An upright slide moves in front of a fixed plate, and an energy chain links the two. We need the part that holds the chain's moving end on the slide.

Depth counts from the fixed plate's face. The slide's front face is 124.6 mm ahead of it. The chain has a bend radius of 75 mm, and its fixed end sits on the plate's face, so the moving bracket needs its seat 150 mm ahead.

Sideways, count from the slide's left edge. The bracket's middle is 45 mm outside it, with two M6 screws 110 mm apart, side by side. The bracket is 128 mm wide. A carriage runs on the slide from 160 mm inside the edge. You may tap the slide as you wish.

Chain and lines load the bracket with less than 100 N. 20 a year.

The chain settles the thickness: 150 less 124.6 mm leaves 25.4 mm, a stock bar size. A plain bar on the slide's face then puts the bracket just where the 75 mm loop wants it, without packing.

The bar is S235, 38.1 x 25.4 mm, sawn 185 mm long. It stands 110 mm out past the slide's edge to carry the bracket's whole width, and lies 75 mm on the slide, well short of the carriage. Two 9 mm holes, 32 and 60 mm inside the edge, take M8 screws. Two M6 threads, 110 mm apart, take the bracket.

Strength decides nothing: 100 N at 77 mm from the nearer screw is 7.7 Nm, at most 2.5 MPa at that screw's hole, whether the load pulls down or forward. The bar is drilled, tapped and blackened.

The part in build123d (millimetres):

```python
"""Chain bar. The fixed plate's face is at y = -89.275, and ahead of it is -Y; the slide's left edge is at x = -680; z points up."""

from functools import cache
from build123d import *

P13 = 12.7
P25 = 25.4
P32 = 31.75
SMALL = 38.1
CLEARANCE = {3: 3.4, 5: 5.5, 6: 6.6, 8: 9, 10: 11, 12: 13.5, 16: 17.5}  # ISO 273, medium
BLOCK = {35: (100, 112, 48, 82, 62, 10), 30: (90, 98, 42, 72, 52, 10), 25: (70, 84, 36, 57, 45, 8)}  # flanged blocks: width, length, height, holes across, along, screw
GROUT = 3.175
PAD = P13 + GROUT
EAR = 4
CHAIN_W = 80
SADDLE_BACK = -PAD - BLOCK[35][2]
SADDLE_FACE = SADDLE_BACK - P25
Z_BAR = 50.8
SLIDE_BACK = SADDLE_FACE - Z_BAR - BLOCK[30][2]
SLIDE_FACE = SLIDE_BACK - P32
Z_CHAIN_X, Z_CHAIN_LOOP, Z_CHAIN_RUNS = -725, 2182, (382, 282)
Z_CHAIN_R = (SADDLE_FACE - SLIDE_FACE + P25) / 2
CUT = Mode.SUBTRACT
WAYS = {"+X": (1, 0, 0), "-X": (-1, 0, 0), "+Y": (0, 1, 0), "-Y": (0, -1, 0), "+Z": (0, 0, 1), "-Z": (0, 0, -1)}
BOTH = (-1, 1)


def at(x=0, y=0, z=0, up="+Z", along=None):
    """A place whose z points `up` and whose x points `along`."""
    return Location(Plane((x, y, z), WAYS[along or ("+Y" if up[1] == "X" else "+X")], WAYS[up]))


def point(axis, a, u, v):
    return {"X": (a, u, v), "Y": (u, a, v), "Z": (u, v, a)}[axis]


def grid(us, vs):
    return [(u, v) for u in us for v in vs]


def block(x0, x1, y0, y1, z0, z1, mode=Mode.ADD):
    with Locations(((x0 + x1) / 2, (y0 + y1) / 2, (z0 + z1) / 2)):
        Box(abs(x1 - x0), abs(y1 - y0), abs(z1 - z0), mode=mode)


class Screws(list):
    """The places of one set of screws. Their heads look `way` and bear at `face`; they pass `grip` before the thread takes them."""

    def __init__(self, d, way, face, grip, spots):
        super().__init__(at(*point(way[1], face, u, v), way) for u, v in spots)
        self.d, self.grip = d, grip

    def within(self, frame):
        """The same screws, as the piece that carries `frame` sees them."""
        moved = Screws(self.d, "+Z", 0, self.grip, [])
        moved.extend(frame * place for place in self)
        return moved


def bores(screws, d, start, end):
    with Locations(*[place * Pos(0, 0, -(start + end) / 2) for place in screws]):
        Cylinder(d / 2, end - start, mode=CUT)


def clear(*sets):
    for screws in sets:
        bores(screws, CLEARANCE[screws.d], 0, screws.grip)


def tap(deep, *sets):
    for screws in sets:
        bores(screws, screws.d, screws.grip, screws.grip + deep)


Z_CHAIN = at(Z_CHAIN_X, SADDLE_FACE, Z_CHAIN_LOOP, "-Y", "-Z")


def chain_ends(frame, runs, r):
    """The places of a chain's fixed and moving bracket."""
    return [frame * Pos(runs[end] - 20, 0, 2 * r * end) for end in (0, 1)]


def bracket_screws(width):
    return Screws(6, "+Z", EAR, EAR, [(0, s * (width / 2 + 15)) for s in BOTH])


Z_CHAIN_ENDS = chain_ends(Z_CHAIN, Z_CHAIN_RUNS, Z_CHAIN_R)
Z_CHAIN_SCREWS = [bracket_screws(CHAIN_W).within(end) for end in Z_CHAIN_ENDS]
CHAIN_BAR_Z = Z_CHAIN_LOOP - Z_CHAIN_RUNS[1] + 20
CHAIN_BAR_SCREWS = Screws(8, "-Y", SLIDE_FACE - P25, P25, grid((-648, -620), [CHAIN_BAR_Z]))


@cache
def make_chain_bar():
    with BuildPart() as part:
        block(Z_CHAIN_X - 65, -605, SLIDE_FACE - P25, SLIDE_FACE, CHAIN_BAR_Z - SMALL / 2, CHAIN_BAR_Z + SMALL / 2)
        clear(CHAIN_BAR_SCREWS)
        tap(P25, Z_CHAIN_SCREWS[1])
    return part.part


result = make_chain_bar()
```
